Three axes of a painting robot end at hard stops, and each stop has a buffer on either side. One buffer should serve all six places, which makes 1,200 a year.

It sits on a metal flat, 22 mm wide at the narrowest. The datum is an M4 thread in that flat, 9 mm deep; at the nearest, the flat ends 11 mm from it across its width and 14 mm along its length. A flat cast striker must touch when it is 12 mm away. At the second and third axes it comes in square to the flat; at the first it stands about 17° askew across the width, and the 12 mm are at the nearer edge. The striker ends early. At the first axis it ends 3 mm from the thread on one side along the length, and about 5 mm from it across the width, on the side away from the nearer edge; at the second and third it ends 9 and 6 mm from it on one side across the width.

Slow run-ins during setting up are the normal case. If a drive stalls against the stop at peak torque, the force is up to 22 kN, at the second axis; at the first it is 12 kN. A buffer may be replaced after that, but it must stay on its seat. Grease, paint mist and solvent vapour reach it.

NBR stands grease, but the ketones, esters and aromatics in paint solvents swell it, so a buffer that has grown or gone soft is replaced. At 1,200 a year a small two-plate mould pays. The buffer is a plain block of 22 × 28 × 12 mm with 3 mm corners, so it fills the narrowest flat and touches at the set distance.

One M4 cap screw holds it. The head lies in an 8 mm counterbore, 8.5 mm deep, which a pin in the upper half of the mould forms. That leaves 3.5 mm of rubber under the head. The head is 4 mm high, so its top lies 4.5 mm below the face, and the rubber can give by over a third before the striker meets steel. At the first axis one long edge touches first, and the striker ends short of the other, so the rubber is pushed sideways as well.

A stall is another matter: the second axis's striker leaves 2 mm of the buffer's width bare, and 22 kN over the other 506 mm² is 43 MPa, more than rubber of this height can cushion. The first axis is worse: its striker covers less than half of the buffer, and 12 kN over some 230 mm² is over 50 MPa. The buffer will flatten and the screw's head may be struck. An M4 screw yields below 10 kN even in class 12.9, so buffer and screw are both replaced afterwards, and the thread is checked. Whether the buffer stays on its seat is to be tested, at the first axis too, where the push is askew.

CAD program (CadQuery, mm):

```python
"""Buffer."""

import cadquery as cq

CLEARANCE = {3: 3.4, 4: 4.5, 5: 5.5, 6: 6.6, 8: 9, 10: 11, 12: 13.5, 16: 17.5}
BUFFER, BUFFER_SINK = (22, 28, 12), 8.5

result = (
    cq.Workplane("XY")
    .box(*BUFFER, centered=(True, True, False))
    .edges("|Z")
    .fillet(3)
    .faces(">Z")
    .workplane(origin=(0, 0, BUFFER[2]))
    .cboreHole(CLEARANCE[4], 8, BUFFER_SINK)
)
```
